The nose wheel of a small aircraft is steered by a servo, through a pushrod to an arm on top of the wheel's post. Design that arm. Datum: the post's axis; x to port, y aft, z up from the ground, in mm.
- Post: 8 across, its top at z 220, with a 2.5 mm cross hole along y at z 215.
- Below: a ball bearing with its top face at z 204. Its inner ring is 10.6 across, its fixed outer ring begins at 11. The arm also holds the post up in the bearing.
- Pushrod clevis: 2 mm pin at x 16, y 0, z 210. It grips a 2 mm plate, comes from aft, and its slot is 6 deep.
- Travel: 25° each way.
- Fixed lugs stand 11 from the axis to starboard and 25 to port.
- Load: 37 N at the pin with the servo stalled.

The 37 N at 16 mm makes 0.6 N m, which a nylon hub can pass through a cross pin. The pin's ends bear on about 3 mm of wall each side, at roughly 7 MPa. I therefore print the part in PA12, then drill the bore to 8.1 mm.

The hub is 14 mm across. Its foot is only 10 mm across for the first 2 mm, so that it rests on the bearing's inner ring and never rubs on the outer one. The bore is blind and ends just above the post.

The arm is a 2 mm plate at z 209 to 211, as the clevis requires. Behind the eye it stops after 2.8 mm, well inside the clevis's 6 mm slot. A 3.5 mm web stiffens it and runs up to the top of the hub. The web stands on the front edge, away from the pushrod, so the clevis can swing. Nothing reaches further than 22.5 mm from the axis, which clears the port lug.

The part in FreeCAD (millimetres):

```python
"""Tiller."""

import FreeCAD as App
import Part
from FreeCAD import Vector

Y, Z = Vector(0, 1, 0), Vector(0, 0, 1)
PLAY = 0.2
PLY = 3
LEAD_IN = 0.5
TRAY_Z = 195
JOURNAL_D = 8
POST_TOP = 220
HOUSING_Z = (157, 204)
TILLER_PIN_Z = 215
SERVO_LUG = (-8, -6)
ARM = 16
MINI_PIN, MINI_PLATE, MINI_ARM_Z = 2, 2, 4


def outline(points):
    return Part.Face(Part.makePolygon([*points, points[0]]))


def peg(d, start, way, length):
    return Part.makeCylinder(d / 2, length, Vector(*start), way)


def bore(d, mouth, way, depth):
    """A hole with a lead-in at its mouth."""
    lead_in = Part.makeCone(d / 2 + LEAD_IN, d / 2, LEAD_IN, Vector(*mouth), way)
    return peg(d, mouth, way, depth).fuse(lead_in)


STEERING_SERVO_Z = TRAY_Z + PLY - SERVO_LUG[0]

eye, foot = STEERING_SERVO_Z + MINI_ARM_Z, HOUSING_Z[1]

part = peg(10, (0, 0, foot), Z, 3)  # bears on the inner ring only
part = part.fuse(peg(14, (0, 0, foot + 2), Z, 22)).removeSplitter()

web = outline([Vector(x, -4, z) for x, z in [(-4, eye - 1), (21, eye - 1), (21, eye + 6), (-4, foot + 25)]])
part = part.fuse(web.extrude(Y * -3.5)).removeSplitter()

bottom = eye - MINI_PLATE / 2
plate = outline([Vector(x, y, bottom) for x, y in [(0, -7), (21, -7), (21, 0), (ARM + 2, 2.8), (7, 2.8), (0, 6)]])
plate = plate.extrude(Z * MINI_PLATE)
plate = plate.cut(peg(MINI_PIN + PLAY, (ARM, 0, bottom - 1), Z, MINI_PLATE + 2))
part = part.fuse(plate).removeSplitter()

part = part.cut(bore(JOURNAL_D + 0.1, (0, 0, foot), Z, POST_TOP - foot + 0.5))
part = part.cut(peg(2.5, (0, -10, TILLER_PIN_Z), Y, 20))

result = part.removeSplitter()
Part.show(result)
```
